Between a small drone's lower shell and its dome sits a ring-shaped frame that also closes the four arm hinges from above; 200,000 a year are wanted. From the floor and the body's centre, it meets the shell at z 20.8, with 1.8 mm sockets at (16.6, -7) and (-16.6, 7), round a 5.4 mm lens at the nose, a switch lever at (18.9, 6.6) and a 7.5 mm charging socket at 108°, and the dome at z 26.4, with 1.4 × 5 mm screws from below at x ±14.5. Each hinge axis, 26.5 mm out on the diagonals, has a 10.6 mm arm ring that ends at z 23.9 with a 7.6 mm bore 1.3 mm deep, swings 108° and has a sprung tongue inside it, and a 1.4 mm screw from a post ending at z 20.3; a 1 m fall tilts it with 790 N mm.

A narrow ring has to fill from one side, so I mould it in ABS with 1.1 mm walls.

Each hinge gets a cap 12 mm across and 2 mm thick. Under it a 7.4 mm hollow journal enters the arm's bore with 0.1 mm of play a side, and is left open over 90° where the tongue bends. A boss on the axis comes down to z 20.3 and lands on the shell's post. The screw pulls these two faces together, so the clamping doesn't squeeze the turning ring. A rib backs the journal's loaded end.

Two 1.6 mm pins reach 1.5 mm below the seam and are tied to the side wall. Two side decks, 1.2 mm thick, carry the dome's screws, and the middle stays open above the board.

All of it draws along z. The relief above each cap is 13.6 mm across, because 13.4 mm would leave a fin 0.05 mm thick and 0.4 mm high beside the open middle, too thin to fill. In a 1 m fall I expect peaks above ABS's 42 MPa yield near the hinges; this needs a drop test.

The model, in CadQuery:

```python
"""Upper frame."""

import math
import cadquery as cq

WALL = 0.9
PLATE = 1  # the journals' walls
FRAME_WALL = 1.1  # the frame is a narrow ring, filled from one side
DRAFT = 1
FINE_DRAFT = 0.7  # the journals' outer faces
PLAY = 0.1  # a side, on running and locating faces
LEAD_IN = 0.3
EDGE = 0.25  # broken edges of the caps
CORNERS = (-45, 45, 135, 225)
HINGE_R = 26.5  # from the middle to a hinge
FOLD = 108
BODY_R = 21.5  # nose and tail
SIDE_X, NECK_Y = 18.9, 18  # flat side walls, and the faces that run to the hinges
SEAM_Z = 20.8
DECK_Z = 26.4
DECK_X, DECK_T = 14.2, 1.2  # inner edge and thickness of the two side decks
UNDER_DECK = DECK_Z - DECK_T
PINS, PIN_R, PIN_IN = [(16.6, -7), (-16.6, 7)], 0.8, 1.5  # locate the frame on the lower shell
LUG_R = 6.5
CAP_R, CAP_Z, CAP_T = 6, 24, 2
COLLAR_TOP, CAP_RELIEF_R = 23.5, 6.8  # the relief reaches past the wall round the hinge, so that no thin fin stays
RING_R = 5.3
SOCKET_R = RING_R + 2 * PLAY
FLANGE_BORE_R = 3.8
FLANGE_T = 1.3
POST_TOP = 20.3
TONGUE_AT = 315
CAP_TOP = CAP_Z + CAP_T
RING_TOP = CAP_Z - PLAY
BEAM_HALF = 3.5
PILOT_D = 1.1
CLEAR_D = 1.6
BOSS_R = 1.5
DOME_SCREWS, DECK_EAR_R = [(14.5, 0), (-14.5, 0)], 2
LENS_R = 2.7
LENS_Y = -18.9
BOARD_Z, BOARD_T = 19.2, 0.8
BOARD_TOP = BOARD_Z + BOARD_T
SWITCH_AT = (15.6, 6.6)
SWITCH_TRAVEL = 2
SWITCH_ROOM = 0.5
SWITCH_L = 8.5
SWITCH_W = 3.7
LEVER_W = 2
LEVER_T = 1.5
CHARGE_ANGLE = 108
CHARGE_W = 7.5
CHARGE_H = 2.45


def slope(height, draft=DRAFT):
    return abs(height) * math.tan(math.radians(draft))


def polar(r, angle):
    return r * math.cos(math.radians(angle)), r * math.sin(math.radians(angle))


def post(r, z0, z1, draft=DRAFT):
    """A round post or hole on the z axis: radius r at z0, narrowing by the draft toward z1."""
    (low, r_low), (high, r_high) = sorted([(z0, r), (z1, r - slope(z1 - z0, draft))])
    if draft:
        solid = cq.Solid.makeCone(r_low, r_high, high - low, cq.Vector(0, 0, low))
    else:
        solid = cq.Solid.makeCylinder(r, high - low, cq.Vector(0, 0, low))
    return cq.Workplane(obj=solid)


def block(length, width, z0, z1, draft=DRAFT):
    """A rib or pocket on the z axis: length x width at z0, narrowing by the draft toward z1."""
    less = 2 * slope(z1 - z0, draft)
    return (
        cq.Workplane("XY", origin=(0, 0, z0))
        .rect(length, width)
        .workplane(offset=z1 - z0)
        .rect(length - less, width - less)
        .loft(ruled=True)
    )


def ruled_loft(*sections):
    """A ruled solid through sections, each given as its height and its corners."""
    wires = [cq.Wire.makePolygon([cq.Vector(x, y, z) for x, y in points], close=True) for z, points in sections]
    return cq.Workplane(obj=cq.Solid.makeLoft(wires, True))


def lead_in(r, z, way, size=LEAD_IN):
    """A countersink at the mouth of a bore of radius r; way is +1 where the bore runs up from z."""
    return post(r + size, z, z + way * (size + 0.05), 45)


def around(shape, r, *angles):
    """Copies of the shape at radius r and the given angles, each with x pointing outward."""
    copies = [shape.translate((r, 0, 0)).rotate((0, 0, 0), (0, 0, 1), angle).val() for angle in angles]
    return cq.Workplane(obj=cq.Compound.makeCompound(copies))


def at_hinges(shape):
    """The shape at the four hinge axes, each with x along its open arm."""
    return around(shape, HINGE_R, *CORNERS)


def swing_room(z0, z1, z_stop, reach=8.5):
    """Room for the arm's beam from open to folded, with the beam's full half width at z_stop; it widens from z0 to z1."""
    sections = []
    for z in (z0, z1):
        half = BEAM_HALF + slope(z - z0) - slope(z_stop - z0)
        opened = -math.degrees(math.asin(half / (SOCKET_R + 0.05)))
        along_x, along_y = polar(reach, FOLD)
        side_x, side_y = polar(half, FOLD + 90)
        folded = [(along_x + side_x, along_y + side_y), (side_x, side_y)]
        sections.append((z, [polar(1, opened), polar(7, opened), polar(reach, 20), polar(reach, 75), *folded]))
    return ruled_loft(*sections)


def journal(r, z0, z1, gap):
    """A hollow journal from its root at z0 to its chamfered end at z1, open between the two angles of gap."""
    way = math.copysign(1, z1 - z0)
    tube = (
        cq.Workplane("XZ")
        .polyline([
            (r - PLATE - 0.05, z0),
            (r + slope(z1 - z0, FINE_DRAFT), z0),
            (r, z1 - way * LEAD_IN),
            (r - LEAD_IN, z1),
            (r - PLATE, z1),
        ])
        .close()
        .revolve(360, (0, 0, 0), (0, 1, 0))
    )
    sections = []
    for z, wider in ((z0, 0), (z1, slope(z1 - z0))):
        x, y = polar(-wider / math.sin(math.radians(gap[1] - gap[0]) / 2), sum(gap) / 2)
        corners = [(0, 0), polar(3 * r, gap[0]), polar(3 * r, gap[1])]
        sections.append((z, [(x + dx, y + dy) for dx, dy in corners]))
    return tube.cut(ruled_loft(*sections))


def drum(z, less=0.0):
    """The body from the seam to the height z, round at nose and tail and flat at the sides; with less, the room inside it."""
    body = post(BODY_R - less, SEAM_Z, z).intersect(block(2 * (SIDE_X - less), 3 * BODY_R, SEAM_Z, z))
    if less:
        body = body.cut(at_hinges(post(SOCKET_R + less + 0.05 + slope(z - SEAM_Z), z, SEAM_Z)))
        bay = (  # the flat wall runs on past the switch's end
            block(2 * (SIDE_X - less - SWITCH_AT[0]), SWITCH_L + 2 * SWITCH_ROOM, SEAM_Z, z)
            .edges("not #Z")
            .fillet(WALL / 2)
            .translate((*SWITCH_AT, 0))
        )
        return body.union(bay)
    return body.union(block(2 * SIDE_X, 2 * NECK_Y, SEAM_Z, z))


def wall_openings():
    """Holes on the seam for the lens, the switch lever and the charging plug."""
    lens = cq.Workplane("XZ", origin=(0, LENS_Y, SEAM_Z)).circle(LENS_R + PLAY).extrude(4)
    lever = block(3, LEVER_W + SWITCH_TRAVEL + 1, SEAM_Z, BOARD_TOP + (SWITCH_W + LEVER_T + 1) / 2)
    plug = block(3, CHARGE_W + 0.4, SEAM_Z, BOARD_TOP + CHARGE_H + 0.15).union(
        block(3, CHARGE_W + 0.4, SEAM_Z, BOARD_TOP - 0.15)
    )
    return lens.union(lever.translate((SIDE_X, SWITCH_AT[1], 0))).union(around(plug, BODY_R - 0.3, CHARGE_ANGLE))


frame = (
    drum(DECK_Z)
    .union(at_hinges(post(LUG_R, SEAM_Z, COLLAR_TOP)))
    .union(at_hinges(post(CAP_R, COLLAR_TOP, CAP_TOP - EDGE)))
    .union(at_hinges(post(CAP_R - slope(CAP_TOP - EDGE - COLLAR_TOP), CAP_TOP - EDGE, CAP_TOP, 45)))
)

# hollow, and open at the top between two side decks
hollow = drum(DECK_Z, FRAME_WALL)
for x in (DECK_X + 3, -DECK_X - 3):
    deck = cq.Workplane("XY", origin=(x, 0, UNDER_DECK)).rect(6, 2 * BODY_R).extrude(DECK_T)
    hollow = hollow.cut(deck)
for x, y in DOME_SCREWS:
    hollow = hollow.cut(post(DECK_EAR_R, DECK_Z, UNDER_DECK).translate((x, y, 0)))
frame = frame.cut(hollow)

# Hinge caps, each with its collar, journal and screw boss
rib = block(2, 1.3, CAP_Z, RING_TOP - FLANGE_T)  # backs the journal's loaded end
frame = (
    frame.cut(at_hinges(post(CAP_RELIEF_R, DECK_Z, CAP_TOP)))
    .cut(at_hinges(post(SOCKET_R - PLAY / 2, SEAM_Z, COLLAR_TOP)))
    .cut(at_hinges(post(SOCKET_R - PLAY / 2 - slope(COLLAR_TOP - SEAM_Z), COLLAR_TOP, CAP_Z, 45)))
    .cut(at_hinges(swing_room(CAP_Z, SEAM_Z, CAP_Z)))
    .union(at_hinges(journal(FLANGE_BORE_R - PLAY, CAP_Z, RING_TOP - FLANGE_T - LEAD_IN, (TONGUE_AT - 45, TONGUE_AT + 45))))
    .union(at_hinges(post(BOSS_R + slope(CAP_Z - POST_TOP), CAP_Z, POST_TOP)))
    .union(at_hinges(around(rib, BOSS_R + 0.7, TONGUE_AT + 66)))
    .cut(at_hinges(post(PILOT_D / 2, POST_TOP, CAP_TOP - DECK_T, 0)))
    .cut(at_hinges(lead_in(PILOT_D / 2, POST_TOP, 1)))
)

# Locating pins, tied to the wall
pin = (
    post(PIN_R + slope(UNDER_DECK - SEAM_Z), UNDER_DECK, SEAM_Z - PIN_IN + LEAD_IN)
    .union(post(PIN_R - slope(PIN_IN - LEAD_IN), SEAM_Z - PIN_IN + LEAD_IN, SEAM_Z - PIN_IN, 45))
    .union(block(1.4, WALL + 0.1, UNDER_DECK, SEAM_Z).translate((PIN_R, 0, 0)))
)
for x, y in PINS:
    frame = frame.union(pin.rotate((0, 0, 0), (0, 0, 1), 0 if x > 0 else 180).translate((x, y, 0)))

for x, y in DOME_SCREWS:
    frame = frame.cut(post(CLEAR_D / 2, UNDER_DECK, DECK_Z, 0).translate((x, y, 0)))
frame = frame.cut(wall_openings())

result = frame
```
